A toy aircraft measures its height with a barometer soldered to a flat circuit board. A soft open-celled pad, 11 mm square and 3 mm thick, must be held over the sensor to keep off draught and light, without touching it. Between board and pad goes a spacer: everything within 2 mm of the sensor's centre, up to 1.2 mm above the board, has to stay free, and air may reach the sensor only through the pad. The loads are the pad's own weight and vibration. 200,000 aircraft a year need one each.

The spacer has to seal and hold on two faces, so it is cut from black closed-celled foam tape with adhesive on both sides; open cells would let air in through its edges. That needs no screws or clips, and the soft foam follows small unevenness of the board. A steel-rule die cuts outline and window in flat sheet, the cheapest way to make such a shape.

The outside is 11 mm square like the pad. The window is 5 mm square, 0.5 mm clear of the keep-out on every side, and leaves a band 3 mm wide all round for adhesive and seal. A thickness of 1.5 mm keeps the pad 0.3 mm above the free height. Corners are rounded to 0.5 mm.

The part in FreeCAD (millimetres):

```python
"""Barometer frame. Adhesive on both faces; its window leaves the barometer's port free."""

import FreeCAD as App
import Part
from FreeCAD import Vector

FOAM = (11.0, 3.0)
FOAM_FRAME = (5.0, 1.5)
FOAM_CORNER = 0.5


def oblong(width, length, height, radius):
    """A block centred on the origin in x and y, standing on z = 0, with rounded upright edges."""
    block = Part.makeBox(width, length, height, Vector(-width / 2, -length / 2, 0))
    uprights = [e for e in block.Edges if e.BoundBox.ZLength > height / 2]
    return block.makeFillet(radius, uprights)


window, thick = FOAM_FRAME
frame = oblong(FOAM[0], FOAM[0], thick, FOAM_CORNER).cut(oblong(window, window, thick, FOAM_CORNER))

result = frame.removeSplitter()
Part.show(result)
```
